Finger lever on a pallet truck's handle, with three settings: lift, neutral, lower.

- Datum: its pivot, a 4 mm slotted spring pin across a box tube that is 21 mm deep inside.
- It leaves the tube 35 mm to the right, through an opening 20.8 mm wide, from 16 below the pivot to 23 above.
- At lift it points 14° below level; neutral is 19° higher, lower 38° higher.
- A 4 mm rod hangs 10.7 mm to the right of the pivot, on a cross nut 8 mm thick and 19 long that must rock.
- Detent: a sprung 8 mm ball above, on a line through the pivot at 70° to level. A hard pin, 8 × 20, rides on it, 22 mm from the pivot and 77° above the lever's own line.
- Finger force: up to 60 N, 130 mm from the pivot.
- Gripped by bare hands, often dusty.
- 400 a year.

One piece has to combine a curved grip, a tail for the detent and a pocket for a rocking nut. At 400 a year I print it in PA12 powder, which needs no mould and no draft.

The shank is 20 wide and 14 high, to pass the opening. Its weakest place is the nut's hole, 11 mm from the pivot, where a 5 mm slot for the rod also cuts through. Bending there, with the edges chamfered, is 60 N × 119 mm / 361 mm³ = 20 MPa, which PA12 bears. The slot is 12 mm long, so the rod stays upright as the lever swings.

The pivot's hole is 4.8 mm. A 4 mm slotted pin measures 4.4 to 4.6 before it is driven in, and opens again between the tube's walls, so in a hole of 4.2 mm the lever would bind and could stay at lower when let go.

The tail ends 1 mm past the middle of the hard pin. The pocket therefore wraps the pin by more than half, and the rest stands out to meet the ball. Its hole is 8.1 mm and its mouth only 0.15 mm narrower than the pin, less than the print's tolerance, so the pin is glued in. Nylon itself would wear there.

Outside the tube the grip widens to 22 mm, narrows to 14 behind the tip and curves downward for the finger. A flat end would have a sharp rim, acute on the underside, just where the bare finger pulls with up to 60 N; so the last 3 mm are rounded off, to a radius of about 2 mm at the tightest. All holes run straight through, so the loose powder comes out.

The part in build123d (millimetres):

```python
"""Control lever."""

import math
from bisect import bisect
from functools import cache
from itertools import accumulate
from build123d import *

def sin(a): return math.sin(math.radians(a))


def cos(a): return math.cos(math.radians(a))


def tan(a): return math.tan(math.radians(a))


def polar(r, a): return r * cos(a), r * sin(a)


def turned(p, a): return p[0] * cos(a) - p[1] * sin(a), p[0] * sin(a) + p[1] * cos(a)


CHAIN_LINK_W = 4
CONTROL_DROOP = 14
CONTROL_W = 20
SHANK = 7
CONTROL_NEUTRAL = 19  # the lever's three settings: latched at 0 to lift, resting on the detent's ball here, and held by hand at its full swing to lower
PULL_ARM = 11
PULL_D = CHAIN_LINK_W
BARREL_NUT_D = 8
DETENT_BALL = 8
DETENT_WAY = 70
DETENT_ARM, DETENT_PIN_D, DETENT_IN = 22, 8, 2  # the pin on the lever's tail, and how far it pushes the ball in
CONTROL_ROWS = [(40, 8, -6, 6), (55, 9, -8, 7), (78, 11, -16, 4), (100, 11, -20, -2), (118, 9, -23, -11), (130, 6, -26, -18)]  # x, half width, underside, top
GRIP_TIP = 3  # the grip's end is rounded off over that length, for the bare finger


def edges_through(points, closed):
    """Lines through (x, y) or (x, y, size): a positive size rounds that corner, a negative one chamfers it."""
    spots, ends = [Vector(p[0], p[1]) for p in points], []
    for k, (point, here) in enumerate(zip(points, spots)):
        size = point[2] if len(point) > 2 else 0
        if not size:
            ends.append((here, None, here))
            continue
        back, on = (spots[k - 1] - here).normalized(), (spots[(k + 1) % len(spots)] - here).normalized()
        half = back.get_angle(on) / 2
        reach = size / tan(half) if size > 0 else -size
        ends.append((here + back * reach, here + (back + on).normalized() * (size / sin(half) - size) if size > 0 else None, here + on * reach))
    edges = []
    for k, (first, crown, last) in enumerate(ends):
        if first != last:
            edges.append(Edge.make_line(first, last) if crown is None else Edge.make_three_point_arc(first, crown, last))
        if (closed or k < len(ends) - 1) and (ends[(k + 1) % len(ends)][0] - last).length > 1e-6:
            edges.append(Edge.make_line(last, ends[(k + 1) % len(ends)][0]))
    return edges


def outline(points, plane=Plane.XY):
    """The face inside those points, looking along the plane's normal."""
    if sum(a[0] * b[1] - a[1] * b[0] for a, b in zip(points, [*points[1:], points[0]])) < 0:
        points = points[::-1]
    return plane * Face(Wire(edges_through(points, True)))


def half(*points):
    """The half section (radius, height) of a round piece."""
    return outline(points, Plane.XZ)


def drill(at, along, d, depth, point=True):
    """The room that a drill of 118 degrees leaves; without its point, that of a flat drill or a mill."""
    return Plane(at, z_dir=along) * Solid.revolve(half((0, 0), (d / 2, 0), (d / 2, depth), (0, depth + point * d / 2 / tan(59))), 360, Axis.Z)


def cut(*tools):
    add(list(tools), mode=Mode.SUBTRACT)


def hole_along(d, x, z):
    """A hole along y."""
    cut(drill((x, -300, z), (0, 1, 0), d, 600))


SPANS = 20  # of each half of a section


def section(x, y0, y1, z0, z1, n, mid, slope):
    """The outline across X at x. n: 2 an ellipse, 6 nearly square, above and below mid; both halves lean in from mid by slope, the draft."""
    y, wide, edges = (y0 + y1) / 2, (y1 - y0) / 2, []
    for high, power in zip((z1 - mid, z0 - mid), n):
        lean = min(slope * abs(high), 0.6 * wide)
        turns = [k * math.pi / 400 for k in range(401)]
        rise = [abs(math.sin(t)) ** (2 / power) if 0 < k < 400 else 0 for k, t in enumerate(turns)]
        fine = [Vector(x, y + (wide - lean * r) * math.copysign(abs(math.cos(t)) ** (2 / power), math.cos(t)), mid + high * r) for t, r in zip(turns, rise)]
        run = [0, *accumulate((b - a).length for a, b in zip(fine, fine[1:]))]
        spots = [(bisect(run, s := run[-1] * k / SPANS) - 1, s) for k in range(1, SPANS)]
        points = [fine[0], *(fine[i] + (fine[i + 1] - fine[i]) * ((s - run[i]) / (run[i + 1] - run[i])) for i, s in spots), fine[-1]]
        ways = [Vector(0, -lean, way * high).normalized() * (run[-1] / SPANS) for way in (1, -1)]
        edges.append(Edge.make_spline(points, ways, parameters=list(range(SPANS + 1)), scale=False))
    return Wire(edges)


def lofted(rows, n, mid=None, count=24, tip=0):
    """A smooth solid along X through rows (x, half width, underside, top), at even steps on curves that never overshoot them. tip: the length over which its far end is rounded off; the steps then grow finer toward that end."""
    steps = [b[0] - a[0] for a, b in zip(rows, rows[1:])]
    rates = [[(v - u) / h for u, v in zip(a, b)] for a, b, h in zip(rows, rows[1:], steps)]
    slopes = [rates[0], *([2 * p * q / (p + q) if p * q > 0 else 0 for p, q in zip(a, b)] for a, b in zip(rates, rates[1:])), rates[-1]]
    wires = []
    for i in range(count):
        s, k = sum(steps) * (sin(90 * i / (count - 1)) if tip else i / (count - 1)), 0
        inset = tip - math.sqrt(tip**2 - max(0, s + tip - sum(steps)) ** 2)
        while k < len(steps) - 1 and s > steps[k]:
            s, k = s - steps[k], k + 1
        t, h = s / steps[k], steps[k]
        x, wide, z0, z1 = ((1 + 2 * t) * (1 - t) ** 2 * a + t * (1 - t) ** 2 * h * p + t * t * (3 - 2 * t) * b + t * t * (t - 1) * h * q for a, b, p, q in zip(rows[k], rows[k + 1], slopes[k], slopes[k + 1]))
        wires.append(section(x, inset - wide, wide - inset, z0 + inset, z1 - inset, n, (z0 + z1) / 2 if mid is None else mid, tan(3)))
    return Solid.make_loft(wires)


BALL_FREE, DETENT_TOUCH = DETENT_ARM + (DETENT_PIN_D + DETENT_BALL) / 2 - DETENT_IN, (DETENT_PIN_D + DETENT_BALL) / 2  # the free ball's centre from the pivot, and from the pin's as they touch
CREST = CONTROL_NEUTRAL - math.degrees(math.acos((DETENT_ARM**2 + BALL_FREE**2 - DETENT_TOUCH**2) / (2 * DETENT_ARM * BALL_FREE)))  # the lever's angle when the pin is under the ball, between lift and neutral
TAIL_WAY = DETENT_WAY + CONTROL_DROOP - CREST


@cache
def make_control_lever():
    """Origin: its own pivot; the shank lies along X. The detent's pin is bedded in the end of its tail, to 1 over its middle."""
    tail = [(0, -SHANK), (DETENT_ARM + 1, -SHANK, 2), (DETENT_ARM + 1, SHANK, 2), (0, SHANK)]
    with BuildPart() as lever:
        extrude(outline([(-SHANK, -SHANK, SHANK - 1), (47, -SHANK), (47, SHANK), (-SHANK, SHANK, SHANK - 1)], Plane.XZ), CONTROL_W / 2, both=True)
        chamfer(lever.edges().filter_by(Axis.X), 1.5)
        extrude(outline([(*turned(point, TAIL_WAY), *point[2:]) for point in tail], Plane.XZ), CONTROL_W / 2, both=True)
        add(lofted(CONTROL_ROWS, (2.6, 2.6), count=30, tip=GRIP_TIP))
        hole_along(4.8, 0, 0)  # the 4 mm slotted pin can open to 4.6 between the tube's walls
        hole_along(DETENT_PIN_D + 0.1, *polar(DETENT_ARM, TAIL_WAY))
        hole_along(BARREL_NUT_D + 0.3, PULL_ARM, 0)
        with BuildSketch():
            with Locations((PULL_ARM, 0)):
                SlotOverall(12, PULL_D + 1)
        extrude(amount=2 * SHANK, both=True, mode=Mode.SUBTRACT)
    return lever.part


result = make_control_lever()
```
